A mopping robot drags a washable wiping pad under its water tank. Design the pad; one goes with each of 100,000 robots a year.

The tank's flat underside is 4 mm above the floor. Seen from above, it is a curved band between radii 184 and 151.4 about the robot's centre, cut off at 197 wide. Three hook patches, each 24 x 19 and 0.8 thick, are stuck to it. Two felt wicks deliver water through the underside, and a small air hole beside them should be covered by the pad.

The tank floats, so its full weight of about 0.15 kg rests on the pad. The pad slides over hard floors at 0.2 m/s, must not snag on furniture legs, and is peeled off and washed often.

The pad has to soak up water, hold on hooks and survive washing. Microfibre does all three: its looped back grips the patches without any sewn-on fastener.

It is 4 mm thick, so it fills the space under the tank. The 0.8 mm patches sink into its back, and the whole underside bears on it. That spreads 1.5 N over about 6,460 mm², or 230 Pa, so it wipes evenly. At a friction of 0.6 it drags with only 0.9 N.

The outline follows the tank but stays inside it, by 1 mm at the outer edge and ends and 0.6 mm at the inner edge. Nothing sticks out to catch, and the wicks and air hole stay covered. The corners are rounded to 3 mm, since sharp ones would curl and fray.

A flat shape like this is cut from the roll with a steel-rule die, and its edge is then stitched.

The part in FreeCAD (millimetres):

```python
"""Wet cloth. The tank's whole floor lies on it, and the patches' hooks sink into its back."""

import FreeCAD as App
import Part
from FreeCAD import Vector

RADIUS = 150
TANK_R = 184
TANK_INNER_R = 151.4
TANK_W = 197
TANK_Z = 4


def span(x0, x1, y0, y1):
    """A block of the cloth's thickness between its edges."""
    return Part.makeBox(x1 - x0, y1 - y0, TANK_Z, Vector(x0, y0, 0))


cloth = Part.makeCylinder(TANK_R - 1, TANK_Z)
cloth = cloth.cut(Part.makeCylinder(TANK_INNER_R + 0.6, TANK_Z))
cloth = cloth.common(span(-2 * RADIUS, 0, 1 - TANK_W / 2, TANK_W / 2 - 1))
corners = [e for e in cloth.Edges if e.BoundBox.ZLength > TANK_Z / 2]
cloth = cloth.makeFillet(3, corners)

result = cloth
Part.show(result)
```
